On top of a window cleaning robot, a round disc sits in a sloping roof, and we need a trim that covers the joint between them and looks like polished metal. Take z = 0 at the floor of the round seat in the roof. The seat is 154.6 mm across, its floor is open inside about 136 mm, and the roof's edge is at z = 1.8. The disc is 145.5 mm across, with its underside at z = 1.1 and its top at z = 3.3. It is screwed down on its own bosses after the trim is in, and the trim must not come out afterwards. It carries no load beyond handling, and gets wet. We need 50,000 a year.

The disc goes in last, so it can hold the trim without screws or glue. A flange reaches in under it to a radius of 70.5 mm, an overlap of 2.25 mm. The flange is 1.1 mm thick, which fills the space between seat and disc.

The visible band is 4 mm wide. Its top falls from z = 3.3, flush with the disc, to z = 2.0 at the outside, 0.2 mm above the roof's edge, so it continues the slope. The outside diameter of 154 mm leaves 0.3 mm all round in the seat.

ABS is moulded and then chromed, since it plates well and gives the metal look at little weight. The coat is about 25 µm thick. The clearance in the seat absorbs it, and on the flange it adds 0.05 mm, which the disc clamps.

The part in build123d (millimetres):

```python
"""Disc ring. The floor of its seat, z = 0 in the brief, lies at z = 63.7 here."""

from build123d import *

WALL = 2.2
RING_R = 77.0
RING_W = 4.0
RING_Z = 65.5
DISC_R, DISC_Z = RING_R - RING_W, 67.0
LEDGE_Z = 63.7


def turned(*points, mode=Mode.ADD):
    """A half section of (r, z) points, revolved about z."""
    with BuildSketch(Plane.XZ) as section:
        Polygon(*points, align=None)
    revolve(section.sketch, Axis.Z, mode=mode)


with BuildPart() as ring:
    turned((DISC_R - 2.5, LEDGE_Z), (RING_R, LEDGE_Z), (RING_R, RING_Z + 0.2), (DISC_R, DISC_Z), (DISC_R, DISC_Z - WALL), (DISC_R - 2.5, DISC_Z - WALL))

result = ring.part
```
